- Left edge beam of a patio roof that slopes 9 degrees. Datum: upper end, underside, centreline; heights are square to the slope.
- Seats at both ends: flanges with tops at 85.5, 4.5 thick, up to 32 along and from 2,958 on; ledges with tops at 0. Faces at -4 and 2,990.5.
- Flange pilots: ±13 across, at 20 and 2,970 along. The upper end must adjust ±3.
- Right side: roof sheet, underside at 96, edge 10 from the centreline. Its gasket's barbed foot (neck 5, barb 6.6 wide, 4.5 deep) enters at 24 across, 93 up.
- Cover, removable: two legs, 9.8 over outsides, 11.4 over barbs, stand at 99. Its 1.5 thick skirt ends at 71, flush at 30 left.
- 4.2 mm screws: centreline at 90, 1,495, 2,900 and 2,983 along, tips at 91 up; left face at 19 along, 45 up.
- Snow 0.35 N/mm, lift 0.25 N/mm; sag under 15 mm.
- Outdoors. 2,000 a year. All in mm.

The sheet loads this beam on one side only, so I want a closed box, which resists twist: 60 x 88 mm, extruded in 6063-T6 with 1.8 mm sides, then powder coated. With about 1.0 x 10⁶ mm⁴ and 0.39 N/mm including its own weight, it sags 6 mm over 2.96 m.

An 8 mm slot, 36 mm long, at each end lets the top plate lie on the flange. A cutter reaches it from the side. Long holes at the upper end give the ±3 mm.

On top is the snap channel. Its lips leave 10.2 mm for the cover's legs and slope underneath by 35 degrees, so the cover can come off again. Its floor is 4.2 mm thick, one screw diameter. The screws end in a duct below that floor, and any water that seeps past them runs out at the lower end.

The left wall is set in by 1.8 mm above 71 mm. The cover's skirt stands on that shoulder.

The part in CadQuery (millimetres):

```python
"""Left rafter."""

from math import cos, radians, sin, tan
import cadquery as cq

SLOPE = 9
RAFTER_W, RAFTER_L = 60, 2990
SEAT = 85.5
DECK = 88  # top of the rafter's box
COVER_TOP, COVER_T, SKIRT = 123, 1.5, 52
RAFTER_T, RAFTER_FLOOR, SLOT_W, SLOT_L = 1.8, 2, 8, 36
ADJUST = 3
CHANNEL_HALF, CHANNEL_FLOOR, CHANNEL_LIP, CHANNEL_TOP = 6.1, 99, 102, 110
LEG_OUT = 4.9
LEG_PLAY = 0.2
RELEASE = tan(radians(35))  # slope of the covers' catches: with its screws out, a cover peels off from its lower end
SKIRT_PLAY = 0.3
OVERHANG = 14
COVER_END = RAFTER_L + OVERHANG
STOPPER_T = 3
GROWTH = 4  # room between a sheet and its stoppers, for summer heat
STOPPER_FACE = GROWTH + STOPPER_T
GROOVE_W, GROOVE_H, GROOVE_T, NECK = 12, 5, 1.5, 5
GROOVE_X = (RAFTER_W - GROOVE_W) / 2
PILOT = 3.5  # DIN 7975 core hole for ST4.2 in aluminium over 3.5 mm thick
CLEAR = 5
LAND = 4.2  # where a screw cuts its thread, a wall is one diameter thick
RAFTER_SCREW_X, RAFTER_SCREW_IN = (-13, 13), 20
COVER_SCREW_IN = 90
COVER_SCREWS = (COVER_SCREW_IN, RAFTER_L / 2, RAFTER_L - COVER_SCREW_IN)
RIGHT_COVER_SCREWS = (*COVER_SCREWS, 2435)  # the right cover has a fourth
STOPPER_SCREW = 28  # from the stopper's front
SKIRT_SCREW, END_SCREW_PITCH = (11, 96), 52  # of the wall end plates: down the slope, and above the rafter's underside
SIN, COS = sin(radians(SLOPE)), cos(radians(SLOPE))
SIDE_SCREW = (SKIRT_SCREW[0] + END_SCREW_PITCH * SIN, SKIRT_SCREW[1] - END_SCREW_PITCH * COS)  # plumb below the skirt's


def bar(x0, x1, y0, y1):
    """A rectangle between its edges, as long as the rafter."""
    return (
        cq.Workplane("XY")
        .moveTo((x0 + x1) / 2, (y0 + y1) / 2)
        .rect(abs(x1 - x0), abs(y1 - y0))
        .extrude(RAFTER_L)
    )


def groove():
    """Gasket groove that stands on y = 0 and opens to +y."""
    return (
        bar(-GROOVE_W / 2, GROOVE_W / 2, 0, GROOVE_H)
        .cut(bar(GROOVE_T - GROOVE_W / 2, GROOVE_W / 2 - GROOVE_T, 0, GROOVE_H - GROOVE_T))
        .cut(bar(-NECK / 2, NECK / 2, 0, GROOVE_H))
    )


def land(x, y, way):
    """Thickens a wall for a screw that enters its outer face at x, y, heading way degrees."""
    return (
        cq.Workplane("XY")
        .polyline([(0, -8), (1, -8), (LAND, -4), (LAND, 4), (1, 8), (0, 8)])
        .close()
        .extrude(RAFTER_L)
        .rotate((0, 0, 0), (0, 0, 1), way)
        .translate((x, y, 0))
    )


def drill(body, holes):
    """Each hole is (where it enters, its direction, diameter, depth)."""
    for at, along, d, depth in holes:
        body = body.cut(cq.Workplane(cq.Plane(origin=at, normal=along)).circle(d / 2).extrude(depth))
    return body


def rafter_profile(side=0):
    """side: -1 for the left rafter and 1 for the right one, whose outer walls are set in.
    The cover's skirt stands on that shoulder, so that its one gasket can't roll it."""
    half, step, skirt_end = RAFTER_W / 2, COVER_T + SKIRT_PLAY, COVER_TOP - SKIRT
    body = (
        bar(-half, half, 0, DECK)
        .edges("|Z").edges("<Y").fillet(1.5)
        .cut(bar(RAFTER_T - half, half - RAFTER_T, RAFTER_FLOOR, SEAT))
    )
    if side:
        body = (
            body.union(bar(side * (half - step - RAFTER_T), side * half, skirt_end - RAFTER_T, DECK))
            .cut(bar(side * (half - step), side * half, skirt_end, DECK))
            .union(land(side * half, SIDE_SCREW[1], 90 + 90 * side))
        )
    # Snap channel: the cover's legs catch under its lips and stand on its floor.
    # The screws end in the duct below that floor, so what seeps past them runs to the gutter
    channel = bar(-CHANNEL_HALF, CHANNEL_HALF, CHANNEL_FLOOR - LAND, CHANNEL_FLOOR)
    for way in (-1, 1):
        wall, lip = way * CHANNEL_HALF, way * (LEG_OUT + LEG_PLAY)
        catch = (
            cq.Workplane("XY")
            .polyline([
                (wall, CHANNEL_LIP - abs(wall - lip) * RELEASE),
                (lip, CHANNEL_LIP),
                (lip, CHANNEL_LIP + 1),
                (wall, CHANNEL_LIP + 5),
            ])
            .close()
            .extrude(RAFTER_L)
        )
        channel = channel.union(bar(wall, wall + way * RAFTER_T, DECK, CHANNEL_TOP)).union(catch)
        if way != side:
            body = body.union(groove().translate((way * GROOVE_X, DECK, 0)))
    return body.union(channel)


STOPPER_SCREW_AT = COVER_END + STOPPER_FACE - STOPPER_SCREW


def cover_screws(side):
    return RIGHT_COVER_SCREWS if side == 1 else COVER_SCREWS


def rafter_holes(side=0):
    holes = [((x, DECK, RAFTER_L - RAFTER_SCREW_IN), (0, -1, 0), CLEAR, 4) for x in RAFTER_SCREW_X]
    holes += [((0, CHANNEL_FLOOR, z), (0, -1, 0), PILOT, LAND + 2) for z in (*cover_screws(side), STOPPER_SCREW_AT)]
    if side:
        holes.append(((side * RAFTER_W / 2, SIDE_SCREW[1], SIDE_SCREW[0]), (-side, 0, 0), PILOT, LAND + 2))
    return holes


side = -1

rafter = rafter_profile(side)
for z in (0, RAFTER_L):  # slots for the flanges
    rafter = rafter.cut(
        cq.Workplane("XY", origin=(0, SEAT - SLOT_W / 2, z)).box(RAFTER_W, SLOT_W, 2 * SLOT_L)
    )
rafter = rafter.cut(  # long holes at the wall
    cq.Workplane("ZX", origin=(0, SEAT, 0))
    .pushPoints([(RAFTER_SCREW_IN, x) for x in RAFTER_SCREW_X])
    .slot2D(2 * ADJUST + CLEAR, CLEAR)
    .extrude(DECK - SEAT)
)
rafter = drill(rafter, rafter_holes(side))

result = rafter
```
